- Job: joins two wrist joints of a small cooking robot whose axes cross at right angles. It holds one joint's drive and sits on the other's output.
- Datum: the point where the axes cross. Each joint's split plane lies 49 mm from it, along its own axis.
- At both ends: a drive rim of Ø69.96, 40 to 48.5 mm from the datum, with six radial M3 threads at 44.6 mm. A slot for a Ø3 pin faces the other joint; the threads start 30° from it.
- A rubber band, Ø78 outside, covers 9 mm of each end, where the housing may be Ø75.6.
- The drive held is up to Ø60 behind its rim; its plugs end 40 mm beyond the datum.
- A snap cover, Ø70, meets the housing 43 mm beyond the datum. It centres on Ø66.2 × 3.8 mm and hooks behind a Ø60.9 ledge, 2.5 mm deep.
- Load: 36 N m peak torque, about 9 N m of tilt.
- Kitchen steam and knocks. 800 a year.

The part is a hollow tee with precise ends. At 800 a year I sand cast it in A356 on one core and machine only the lips, cover rim and holes; milled from solid, most of the block would be chips.

The barrel tapers from Ø78 at the band to Ø70 at the cover, and a 6 mm fillet blends it into the branch. Walls are 3.1 to 3.8 mm. The load is light for them: 36 N m over six screws on a 35 mm radius is 171 N each.

Each lip is bored to Ø70, which gives the drive rim 0.04 mm of play, and ends in a 0.9 mm ledge that sets the rim's depth. Six countersunk holes and a press hole for the pin go through the lip's 2.8 mm wall, so every head lies under the band. The cover's rim is milled with its ledge inside, so the hooks never show.

CAD program (FreeCAD, mm):

```python
"""Wrist housing. Holds J5 or J6; its branch sits on the output of the joint before.
The origin lies on the split of the joint that it holds, z toward that joint's output. The axes cross at z = -49, where the branch leaves along +x."""

import FreeCAD as App
import Part
from FreeCAD import Vector

WRIST_SPLIT = 49  # from the crossing of two wrist axes to each split; J4 to J6 is twice this
PRESS = 0.02  # of steel pins in reamed holes
LEAD_IN = 0.4
SPLIT_GAP = 0.5  # each side of a joint's split
CLEARANCE = {2: 2.4, 2.5: 2.9, 3: 3.4, 4: 4.5, 5: 5.5, 6: 6.6, 8: 8.4}
SUNK = 0.2  # countersunk heads below the surface
WALL = 3.3  # castings
BLEND = 6
WRIST_BARREL = 92  # split of J5 or J6 to the cap's seam
WRIST_END_D, WRIST_ROOT_D = 70, 68
CAP_WALL, CAP_PLAY = 1.8, 0.1
BARB = 0.35
RIM_H, RIM_WALL = 3.8, 2.2  # the rim that centres a cap
CATCH_TOP, CATCH_Z, CATCH_ROOM = -0.3, -2.5, -7.5  # the ledge inside it that the hooks catch, from the seam
LIP_SCREW = 3
LEDGE = 0.9
CLOCK_PIN_D, CLOCK_PIN_L = 3, 5  # through each lip, into a slot of the rim

# Small size of joint
D = 78  # housings and band
BAND_W = 18
LIP_D = 75.6  # under the band
RIM_D = 70  # bore of the lips
LIP_SCREWS = 6
LIP_SCREW_Z = 4.4
LEDGE_D = RIM_D - 2 * LEDGE
BORE_DEPTH = BAND_W / 2 + 6

X, Y, Z = Vector(1, 0, 0), Vector(0, 1, 0), Vector(0, 0, 1)
ALONG_X = App.Rotation(Y, 90) * App.Rotation(Z, 180)
BRANCH = App.Placement(Vector(0, 0, -WRIST_SPLIT), ALONG_X)
WRIST_LIPS = (App.Placement(), App.Placement(Vector(WRIST_SPLIT, 0, -WRIST_SPLIT), ALONG_X))
CAP_SEAM = App.Placement(Vector(0, 0, -WRIST_BARREL), App.Rotation(X, 180))


def round_part(*corners):
    """Round piece about z from the corners (diameter, z) of its half section."""
    points = [Vector(d / 2, 0, z) for d, z in corners]
    return Part.Face(Part.makePolygon(points + points[:1])).revolve(Vector(), Z, 360)


def placed(shape, place):
    return shape.transformed(place.toMatrix())


def countersink(d, depth):
    """Clearance hole for an ISO 10642 screw, from the top of its head."""
    head, hole = 2.24 * d, CLEARANCE[d]
    return round_part((0, 1), (head + 2, 1), (hole, (hole - head) / 2), (hole, -depth), (0, -depth))


def lip():
    """The lip under a band, behind the split."""
    return Part.makeCylinder(LIP_D / 2, BAND_W / 2 - SPLIT_GAP, Vector(0, 0, -BAND_W / 2))


def lip_cuts():
    """A lip's bore, with its lead-in, the ledge that the rim stops on, the pin's hole and the ring of countersunk holes."""
    bore = round_part((0, 0), (RIM_D + 2 * (LEAD_IN + SPLIT_GAP), 0), (RIM_D, -SPLIT_GAP - LEAD_IN), (RIM_D, -BAND_W / 2),
                      (LEDGE_D, -BAND_W / 2), (LEDGE_D, -BORE_DEPTH), (0, -BORE_DEPTH))
    head = App.Placement(Vector(LIP_D / 2 - SUNK, 0, -LIP_SCREW_Z), App.Rotation(Y, 90))
    screw = placed(countersink(LIP_SCREW, 4), head)
    holes = [screw.rotated(Vector(), Z, (k + 0.5) * 360 / LIP_SCREWS) for k in range(LIP_SCREWS)]
    pin = Part.makeCylinder((CLOCK_PIN_D - PRESS) / 2, 2 * CLOCK_PIN_L,
                            Vector(LIP_D / 2 - SUNK - CLOCK_PIN_L, 0, -LIP_SCREW_Z), X)
    return bore.fuse(holes + [pin])


def throat(split=0.0):
    """Corners of the cored room at a lip: narrow where it is bored, then widening to the wall."""
    steps = ((0, 0), (RIM_D - 3, 0), (RIM_D - 3, BAND_W / 2 + 2), (D - 2 * WALL - 1, BORE_DEPTH - 0.5))
    return [(d, split - depth) for d, depth in steps]


def rim_d(d):
    """Outside of the rim under a cap of diameter d."""
    return d - 2 * (CAP_WALL + CAP_PLAY)


def rim_bore(d):
    return rim_d(d) - 2 * RIM_WALL


def catch_bore(d):
    return rim_bore(d) - 2 * (BARB + CAP_PLAY)


def cap_throat(d, seam):
    """Corners of the cored room under a cap's seam."""
    steps = ((d - 2 * WALL - 0.2, -8), (catch_bore(d) - 3, -3), (catch_bore(d) - 3, RIM_H), (0, RIM_H))
    return [(size, seam - height) for size, height in steps]


def cap_rim(d):
    """The rim that centres a cap, standing on the seam."""
    rim = rim_d(d)
    return round_part((0, 0), (rim, 0), (rim, RIM_H - LEAD_IN), (rim - 2 * LEAD_IN, RIM_H), (0, RIM_H))


def cap_rim_cuts(d):
    """Its bore, with the ledge that the cap's hooks catch."""
    bore, catch = rim_bore(d), catch_bore(d)
    return round_part((0, RIM_H), (bore, RIM_H), (bore, CATCH_TOP), (catch, CATCH_TOP), (catch, CATCH_Z),
                      (bore + LEAD_IN, CATCH_Z), (bore + LEAD_IN, CATCH_ROOM), (0, CATCH_ROOM))


def seam_edges(part):
    """Where a branch meets its barrel."""
    return [e for e in part.Edges if isinstance(e.Curve, Part.BSplineCurve)]


def wrist_skin():
    """A tapered barrel from its band to its cap, blended into a branch that ends at a second band."""
    band_z, seam_z = -BAND_W / 2, -WRIST_BARREL
    reach, spare = WRIST_SPLIT - BAND_W / 2, 3 * BLEND

    def barrel(z):
        return D + (WRIST_END_D - D) * (z - band_z) / (seam_z - band_z), z

    def branch(x):
        return WRIST_ROOT_D + (D - WRIST_ROOT_D) * x / reach, x

    top, bottom, end = band_z + spare, seam_z - spare, reach + spare
    skin = round_part((0, top), barrel(top), barrel(bottom), (0, bottom))
    skin = skin.fuse(placed(round_part((0, 0), branch(0), branch(end), (0, end)), BRANCH))
    skin = skin.makeFillet(BLEND, seam_edges(skin))
    return skin.common(Part.makeBox(2 * D, 2 * D, band_z - seam_z, Vector(reach - 2 * D, -D, seam_z)))


def wrist_room():
    barrel = round_part(*throat(), *cap_throat(WRIST_END_D, -WRIST_BARREL))
    branch = round_part(*throat(WRIST_SPLIT), (WRIST_ROOT_D - 2 * WALL, 0), (0, 0))
    return barrel.fuse(placed(branch, BRANCH))


housing = wrist_skin().fuse([placed(lip(), place) for place in WRIST_LIPS]).removeSplitter()
for place in WRIST_LIPS:
    housing = housing.cut(placed(lip_cuts(), place))
housing = housing.fuse(placed(cap_rim(WRIST_END_D), CAP_SEAM)).removeSplitter()
housing = housing.cut(placed(cap_rim_cuts(WRIST_END_D), CAP_SEAM))
housing = housing.cut(wrist_room())

result = housing
Part.show(result)
```
